On a gem faceting machine this piece shows the facet angle and stops the swinging stone holder there. Datum: the tilt axis, and the face toward the arm as z 0.

It is pressed on a 19.04 mm hub, whose 23 mm flange bears on the far face at z 6. Fixed to the arm are a vernier, 42.5 mm from the axis, which covers z 0 to 4 and has ten divisions over nine degrees, and a screw head 7 mm across, centred 21.9 mm from the axis. That head must end the piece's turn at 0 and at 90 degrees. Seen from the far face, the vernier's zero line is 139.5 degrees clockwise from the screw, with the other lines beyond it, and the piece turns anticlockwise as the angle grows. The vernier is bent up, with a 1 mm inside radius, from the 1 mm sheet that the piece lies against.

An M3 stop screw on the holder meets the piece squarely at z 4.3, 26.7 mm from the axis along the edge it touches, with 56 N. Its 10 mm post, on a 33 mm radius, then swings 170 degrees away and must pass freely.

Wet surroundings; 200 a year.

One straight edge can do all the stopping. The screw head's two end positions are 90 degrees apart, so each lies 21.9 x sin 45 = 15.5 mm from the axis, square to the edge. Less the head's 3.5 mm radius, the edge belongs 12 mm from the axis. The stop screw bears on the same edge further out.

The piece is a sector of 42 mm radius, which leaves 0.5 mm to the vernier. The vernier's bend starts 41.5 mm from the axis and stands 0.13 mm high at 42 mm, so a sharp near edge on the rim would foul it by that much. The 1 mm chamfer on that edge starts 41 mm from the axis, short of the bend, and has risen 1 mm at 42 mm, so it clears. A second edge, 19 mm below the axis, keeps enough of the first one for the lower contact and stays inside the post's path.

I mill it from 6 mm of 6061, the depth that the hub's flange asks for. Lines at every degree, 0.73 mm apart, are engraved 0.2 mm deep in the rim. They run in from the far face, where the vernier leaves 2 mm in view, and every fifth is longer. Without figures the cutter would have to count lines, so every tenth degree is numbered, from 0 to 90, in figures 2.5 mm high on the far face, 1 mm inside the rim. They stand with their tops to the rim, and are engraved 0.2 mm deep in straight strokes 0.3 mm wide. Corners have a 1 mm radius.

CAD program (FreeCAD, mm):

```python
"""Protractor."""

import FreeCAD as App
import Part
from FreeCAD import Vector
from math import cos, radians, sin, sqrt, tan

TICK_SHORT = 3
TICK_LONG = 4.5
ANGLE = 36  # facet angle at which the piece is drawn, with the vernier's middle at READ_AT
SECTOR_R, SECTOR_T, SECTOR_EDGE, SECTOR_LOW, READ_AT = 42, 6, 12, 19, 45
LINE_DEEP = 0.2
LINE_VEE = 60
RIM_CHAMFER = 1  # on the near edge, clear of the vernier's bend
FIGURE_H, FIGURE_LINE, FIGURE_PITCH, FIGURE_IN = 2.5, 0.3, 2, 1  # height, width of stroke, spacing, distance inside the rim
FIGURES = ["abcdef", "bc", "abdeg", "abcdg", "bcfg", "acdfg", "acdefg", "abc", "abcdefg", "abcdfg"]  # strokes of 0 to 9, lettered as on a seven-segment display
STROKES = {"a": (0, 1), "b": (0.5, 0.5), "c": (0.5, -0.5), "d": (0, -1), "e": (-0.5, -0.5), "f": (-0.5, 0.5), "g": (0, 0)}  # their middles; those off the centre line are upright
HUB_D = 19
VERNIER = [0.9 * (5 - k) for k in range(11)]  # ten divisions over nine degrees: it reads tenths
ANGLE_SCALE = [(READ_AT + VERNIER[0] + ANGLE - a, TICK_SHORT if a % 5 else TICK_LONG) for a in range(100)]  # each degree's place and length, to the vernier's end at 90

ORIGIN = Vector(0, 0, 0)
Z = Vector(0, 0, 1)

corner = Vector(-SECTOR_EDGE, -SECTOR_LOW, 0)
start = Vector(sqrt(SECTOR_R**2 - SECTOR_LOW**2), -SECTOR_LOW, 0)
middle = Vector(SECTOR_R * cos(radians(45)), SECTOR_R * sin(radians(45)), 0)
end = Vector(-SECTOR_EDGE, sqrt(SECTOR_R**2 - SECTOR_EDGE**2), 0)
outline = Part.Wire([
    Part.LineSegment(corner, start).toShape(),
    Part.Arc(start, middle, end).toShape(),
    Part.LineSegment(end, corner).toShape(),
])
sector = Part.Face(outline).extrude(Vector(0, 0, SECTOR_T))
sector = sector.makeFillet(1, [e for e in sector.Edges if e.BoundBox.ZLength > SECTOR_T / 2])
sector = sector.cut(Part.makeCylinder(HUB_D / 2, SECTOR_T + 2, Vector(0, 0, -1)))

# Chamfer of the rim alone: the straight edges stay whole for the stops
profile = Part.makePolygon([
    Vector(-(SECTOR_R - 2 * RIM_CHAMFER), 0, -RIM_CHAMFER),
    Vector(-(SECTOR_R + RIM_CHAMFER), 0, -RIM_CHAMFER),
    Vector(-(SECTOR_R + RIM_CHAMFER), 0, 2 * RIM_CHAMFER),
    Vector(-(SECTOR_R - 2 * RIM_CHAMFER), 0, -RIM_CHAMFER),
])  # drawn on the -X side, so that the seam falls clear of the rim
rim = Part.Face(profile).revolve(ORIGIN, Z, 360)
sector = sector.cut(rim)

half = 2 * LINE_DEEP * tan(radians(LINE_VEE / 2))
for length in (TICK_SHORT, TICK_LONG):
    vee = Part.makePolygon([
        Vector(SECTOR_R - LINE_DEEP, 0, SECTOR_T),
        Vector(SECTOR_R + LINE_DEEP, -half, SECTOR_T),
        Vector(SECTOR_R + LINE_DEEP, half, SECTOR_T),
        Vector(SECTOR_R - LINE_DEEP, 0, SECTOR_T),
    ])
    tick = Part.Face(vee).extrude(Vector(0, 0, -length))
    sector = sector.cut([tick.rotated(ORIGIN, Z, a) for a, line in ANGLE_SCALE if line == length])

# Figures at every tenth degree, with their tops to the rim
cell = (FIGURE_H - FIGURE_LINE) / 2
stroke = Part.makeBox(
    cell + FIGURE_LINE, FIGURE_LINE, 2 * LINE_DEEP,
    Vector(-(cell + FIGURE_LINE) / 2, -FIGURE_LINE / 2, SECTOR_T - LINE_DEEP),
)
figure_r = SECTOR_R - FIGURE_IN - FIGURE_H / 2
strokes = []
for a in range(0, 100, 10):
    turn = App.Placement(ORIGIN, App.Rotation(Z, ANGLE_SCALE[a][0] - 90))
    for k, digit in enumerate(str(a)):
        middle = (k - (len(str(a)) - 1) / 2) * FIGURE_PITCH
        for x, y in [STROKES[s] for s in FIGURES[int(digit)]]:
            placed = stroke.copy()
            placed.Placement = turn * App.Placement(
                Vector(middle + x * cell, figure_r + y * cell, 0), App.Rotation(Z, 90 if x else 0)
            )
            strokes.append(placed)
sector = sector.cut(strokes).removeSplitter()

result = sector
Part.show(result)
```
